On each of a robot's two wheels, this piece is the outer side of a swinging fork, and it must also stop the fork at both ends of its 26 degree swing; two are needed a year, the same for left and right. Measured from the 4 mm pivot pin, the axle's 3 mm end is 56 mm ahead and 8.5 above, and the fork's 2.9 mm screws are 12.6 ahead and 6.1 above, and 15 behind and 2.5 above. Under load the fork stands on a flat chassis seat 14 to 26 mm behind the pin and 4 below it, with up to 175 N there and 58 N upward at the axle; fully dropped, it lands on a ledge 18 to 26 mm ahead and 5.6 below, all in a gap 3 mm wide between hub and chassis wall; only beside the screws' heads, 2.4 mm high, is the wall open throughout the swing.

With 3 mm between hub and wall, the leg has to be thin, and so thin a plastic one would break under the 88 MPa worked out below. Flat stainless sheet, 2 mm thick and laser-cut, answers both and needs no bending.

The two stops are simply parts of its outline. Behind the pivot a tail with a flat foot 8 mm wide stands on the seat. Ahead of it, the lower edge runs parallel to the line from pivot to knee, 5.6 mm below it. After 26 degrees of drop that edge lies level on the ledge.

The leg is 11.2 mm deep at the pivot, less a 4.2 mm hole. There the seat's load gives 175 × 20 = 3,500 N mm on a section modulus of about 40 mm³, or 88 MPa, well below yield. At the front screw, 58 × 43.4 N mm gives about 62 MPa. The axle's hole is 3.15 mm, a close fit on its end.

The model, in FreeCAD:

```python
"""Fork leg, drawn as it stands under load.

The origin lies on the floor under the axle, not at the pivot pin, which is at (56, 24); +x points to the robot's rear, +y up.
"""

import math
import FreeCAD as App
import Part
from FreeCAD import Vector

WHEEL_D = 65
AXLE = (0, WHEEL_D / 2)
PIVOT = (56, 24)
SWING = 26  # degrees; the wheel drops 25


def dropped(aft, up):
    """The place on the fork that lies so far from the pivot once the wheel has dropped."""
    turn = math.radians(SWING)
    return PIVOT[0] + aft * math.cos(turn) + up * math.sin(turn), PIVOT[1] - aft * math.sin(turn) + up * math.cos(turn)


LEG_T = 2
AXLE_END = (3, 2.4)
TAIL = (76, 26)
TAIL_R = 4
TAIL_SEAT = 20
KNEE = dropped(-30, 0)
LEG_R = 5.6
LEG_SCREWS = (dropped(-14, 0), (71, 26.5))
PIN_D = 4


def band(*circles):
    """The face that a band encloses round circles (centre, radius), given anticlockwise."""

    def on_circle(centre, radius, angle):
        return Vector(centre[0] + radius * math.cos(angle), centre[1] + radius * math.sin(angle), 0)

    following = circles[1:] + circles[:1]
    outs = []
    for (a, ra), (b, rb) in zip(circles, following):
        outs.append(math.atan2(b[1] - a[1], b[0] - a[0]) - math.acos((ra - rb) / math.dist(a, b)))
    edges = []
    for (a, ra), (b, rb), out, next_out in zip(circles, following, outs, outs[1:] + outs[:1]):
        sweep = (next_out - out) % (2 * math.pi)
        start, end = on_circle(a, ra, out), on_circle(b, rb, out)
        edges.append(Part.LineSegment(start, end).toShape())
        edges.append(Part.Arc(end, on_circle(b, rb, out + sweep / 2), on_circle(b, rb, out + sweep)).toShape())
    return Part.Face(Part.Wire(edges))


front = band((AXLE, 7), (KNEE, LEG_R)).extrude(Vector(0, 0, LEG_T))
rear = band((KNEE, LEG_R), (PIVOT, LEG_R), (TAIL, TAIL_R)).extrude(Vector(0, 0, LEG_T))
seat = Part.makeBox(2 * TAIL_R, TAIL[1] - TAIL_SEAT, LEG_T, Vector(TAIL[0] - TAIL_R, TAIL_SEAT, 0))
leg = front.fuse(rear).fuse(seat).removeSplitter()

for spots, d in (([AXLE], AXLE_END[0] + 0.15), ([PIVOT], PIN_D + 0.2), (LEG_SCREWS, 3.2)):
    for x, y in spots:
        leg = leg.cut(Part.makeCylinder(d / 2, LEG_T + 2, Vector(x, y, -1)))

result = leg
Part.show(result)
```
